This guard closes the shaft side of a bearing housing that is hosed daily, from -15 to 80 °C. Distances count from the bearing's centre. It presses into an iron recess of 59 mm, within 0.015 mm each way, whose floor is at 8.5 mm; the wall is parallel for 3 mm, then opens to 59.8 mm. Inside turns a ring 34 mm across, ending at 19.8 mm and tilting up to 2 degrees. A rubber shaft seal with a 31.2 mm groove must be carried at 22.75 mm. The guard has no fasteners and must come off with a screwdriver levered on the housing's flanks, whose face lies at 14 to 15 mm. 50,000 are wanted yearly.

A cup drawn from 0.5 mm stainless 304 resists the water and holds by its own spring. The skirt is ironed to 59.09 mm, within 0.045 mm each way. Nominally it is 0.09 mm tight, a hoop stress of 193,000 x 0.09 / 59 = 290 MPa. At the tight limit of 0.15 mm this is about 490 MPa, which relies on the metal hardened by ironing.

The cup is 14.5 mm high, so its front sheet is centred at 22.75 mm and clears the tilted ring by over 2 mm. The front steps in to 52 mm. A 31 mm hole, pierced after drawing so that it stays round, takes the seal.

A groove 2.5 mm wide and 2.2 mm deep is rolled into the skirt, centred 15.7 mm from the bearing's centre. That is just outside the housing's flanks, where a blade can lever.

CAD program (build123d, mm):

```python
"""Open cover; heights count from its rim, which stands on the floor of the recess, 8.5 mm from the bearing's centre."""

from build123d import *

RECESS_D = 59
COVER_T, COVER_H, COVER_BEND = 0.5, 14.5, 1
COVER_GRIP = 0.09  # the plain skirt stays tight and elastic in its land, hot or cold
STEP_H, STEP_D, COVER_HOLE = 11.5, 52, 31
PRY_H, PRY_W, PRY_DEPTH, PRY_BEND = 7.2, 3, 2.2, 0.4  # a blade in this groove levers on the flank of the arch
SKIRT_R = (RECESS_D + COVER_GRIP) / 2


def cover_form(inset, rim=0, rolled=True):
    """The stepped cup as a solid, `inset` under the cover's outer face, down to the height `rim`; `rolled` adds the groove."""
    skirt, step_r, step_h, top = SKIRT_R - inset, STEP_D / 2 - inset, STEP_H - inset, COVER_H - inset
    convex, concave = COVER_T - inset, inset
    corners = [(skirt, step_h, COVER_BEND + convex), (step_r, step_h, COVER_BEND + concave), (step_r, top, COVER_BEND + convex)]
    if rolled:
        floor, half = skirt - PRY_DEPTH, (PRY_W - COVER_T) / 2 + inset
        corners = [(skirt, PRY_H - half, PRY_BEND + convex), (floor, PRY_H - half, PRY_BEND + concave),
                   (floor, PRY_H + half, PRY_BEND + concave), (skirt, PRY_H + half, PRY_BEND + convex), *corners]
    with BuildPart() as form:
        with BuildSketch(Plane.XZ):
            Polygon((0, rim), (skirt, rim), *[c[:2] for c in corners], (0, top), align=None)
            for r, h, radius in corners:
                fillet(vertices().sort_by_distance((r, h))[0], radius)
        revolve()
    return form.part


def make_closed_cover():
    outside, inside = cover_form(0), cover_form(COVER_T)
    with BuildPart() as cover:
        add(outside)
        add(inside, mode=Mode.SUBTRACT)
    return cover.part


cup = make_closed_cover()
with BuildPart() as cover:
    add(cup)
    Hole(COVER_HOLE / 2)

result = cover.part
```
